Design the outer casing over the base of a benchtop glue robot, for 600 robots a year; it keeps hands, dust and drips off drives and mains wiring, and takes knocks in transport. Heights are from the bench, y from the casing's front. It rests on a bed whose top is at 124 mm, between columns 536 mm apart that start at y 440; there, arms reaching from 28 to 104 mm high run out sideways to the columns. A keel 44 mm wide and 88 mm long rises through the top on the centreline and travels 208 mm either way from y 275, under a part that sweeps past at 127.5 mm. M4 screws for a cover pass down into the bed at x ±53, y 12 and 538. The base plate's underside is at 20 mm, and the rear wall's outer face at y 546.5.

It is a large, thin skin that gets knocked, so it is 1.5 mm DC01 steel, laser cut, formed into one U and powder coated. The U is 532 mm wide, 2 mm clear of each column, and 548 mm long, so it covers the rear wall's edge. Its sides come down to 21 mm.

Sheet on a bed at 124 mm puts the top at 125.5 mm, which leaves 2 mm under the sweeping part. The shoulders are rolled to a 21 mm outside radius, so there is no sharp edge where people grip.

The keel needs 2 x (208 + 44) = 504 mm; the slot is 516 x 50 mm, with 3 mm each side. From y 439.5 back, the sides are cut away below 104.3 mm, so the shell can be lowered over the arms. That leaves only 0.2 mm of flat below the bend, too little to form against, so the laser leaves this waste hanging on small tabs; it is cut off once the U is formed, before coating. Four 5 mm holes pass the cover's screws.

CAD program (build123d, mm):

```python
"""Shell. z = 0 is the outside of its top, 125.5 mm above the bench; y runs back from its front."""

import math
from typing import NamedTuple
from build123d import *

DOWN = (0, 0, -1)
PITCH = {3: 0.5, 4: 0.7, 5: 0.8, 6: 1.0}  # ISO coarse threads
SHEET = 1.5
FOOT_H = 20
PLATE_T = 8
DECK = FOOT_H + PLATE_T  # top of the base plate
SHELL_W, SHELL_L, SHELL_LOW, SHELL_TOP, SHELL_R = 532, 548, 21, 125.5, 21
SHELL_SLOT = (50, 516)  # for the saddle's keel
BRIDGE_Y = 492.5
COLUMN_W = 105
ARM_H = 76
BED_Y = 275
Y_COVER_L = 542
COVER_END_T = 16
COVER_END_PITCH = 106
COVER_END_Y = (Y_COVER_L - COVER_END_T) / 2


class Holes(NamedTuple):
    """One row of a hole table: like holes, drilled from the mouths "at" along "way"."""
    at: list
    way: tuple
    d: float
    depth: float
    thread: bool = False
    blind: bool = False
    sink: tuple = None  # counterbore: diameter, depth
    cone: float = 0  # countersink diameter
    ream: bool = False

    @property
    def core(self):
        return self.d - PITCH[self.d] if self.thread else self.d

    @property
    def drilled(self):
        return self.depth + 3 * PITCH[self.d] if self.thread and self.blind else self.depth

    def mouths(self, down=0):
        return [Location(Plane(Vector(p) + Vector(self.way) * down, z_dir=-Vector(self.way))) for p in self.at]

    def seats(self):
        """Where the screws' heads bear."""
        return self.mouths(self.sink[1] if self.sink else 0)


def grid(pitch, count=(2, 2), about=(0, 0)):
    return [(about[0] + pitch[0] * (i - (count[0] - 1) / 2), about[1] + pitch[1] * (j - (count[1] - 1) / 2)) for i in range(count[0]) for j in range(count[1])]


def at_z(z, points):
    return [(x, y, z) for x, y in points]


def outline(corners):
    """A face from its corners (x, y) or (x, y, radius)."""
    edges, ends = [], []
    for k, (x, y, *radius) in enumerate(corners):
        here = Vector(x, y)
        a, b = ((Vector(corners[n % len(corners)][:2]) - here).normalized() for n in (k - 1, k + 1))
        r, half = sum(radius), math.radians(a.get_angle(b)) / 2
        ends.append((here + a * (r / math.tan(half)), here + b * (r / math.tan(half))))
        if r:
            edges.append(Edge.make_three_point_arc(ends[-1][0], here + (a + b).normalized() * (r / math.sin(half) - r), ends[-1][1]))
    edges += [Edge.make_line(ends[k - 1][1], ends[k][0]) for k in range(len(ends)) if (ends[k - 1][1] - ends[k][0]).length > 1e-6]
    face = Face(Wire(edges))
    return face if face.normal_at().Z > 0 else -face


def channel(width, depth, t, r):
    """The section of a bent U: its back's outside on y = 0, its legs toward -y."""
    w = width / 2
    return [(w, -depth), (w, 0, r + t), (-w, 0, r + t), (-w, -depth), (t - w, -depth), (t - w, -t, r), (w - t, -t, r), (w - t, -depth)]


def turned(profile):
    """A solid of revolution about z from corners (radius, z)."""
    with BuildPart() as solid:
        with BuildSketch(Plane.XZ):
            add(outline(profile))
        revolve(axis=Axis.Z)
    return solid.part


def drill(*rows):
    """Cuts rows of a hole table into the part that is being built."""
    for row in rows:
        mouth = [(row.sink[0] / 2, 0), (row.sink[0] / 2, -row.sink[1]), (row.d / 2, -row.sink[1])] if row.sink else \
            [(row.cone / 2, 0), (row.d / 2, (row.d - row.cone) / 2)] if row.cone else [(row.d / 2, 0)]
        pilot = [(row.core / 2, -row.depth), (row.core / 2, -row.drilled)] if row.drilled > row.depth else []
        cutter = turned([(0, 0), *mouth, (row.d / 2, -row.depth), *pilot, (0, -row.drilled)])
        with Locations(*row.mouths()):
            add(cutter, mode=Mode.SUBTRACT)


SHELL_H = SHELL_TOP - SHELL_LOW
SHELL_NOTCH = (BRIDGE_Y - COLUMN_W / 2 - 0.5, DECK + ARM_H + 0.3 - SHELL_TOP)  # for the cross arms: front edge, top edge
COVER_END_SCREWS = grid((COVER_END_PITCH, 2 * COVER_END_Y), about=(0, BED_Y))

with BuildPart() as shell:
    with BuildSketch(Plane.XZ):
        add(outline(channel(SHELL_W, SHELL_H, SHEET, SHELL_R - SHEET)))
    extrude(amount=-SHELL_L)
    with Locations((0, *SHELL_NOTCH)):
        Box(SHELL_W, SHELL_L, SHELL_H, align=(Align.CENTER, Align.MIN, Align.MAX), mode=Mode.SUBTRACT)
    with BuildSketch():
        with Locations((0, BED_Y)):
            RectangleRounded(*SHELL_SLOT, 2)
    extrude(amount=-SHEET, mode=Mode.SUBTRACT)
    drill(Holes(at_z(0, COVER_END_SCREWS), DOWN, 5, SHEET))

result = shell.part
```
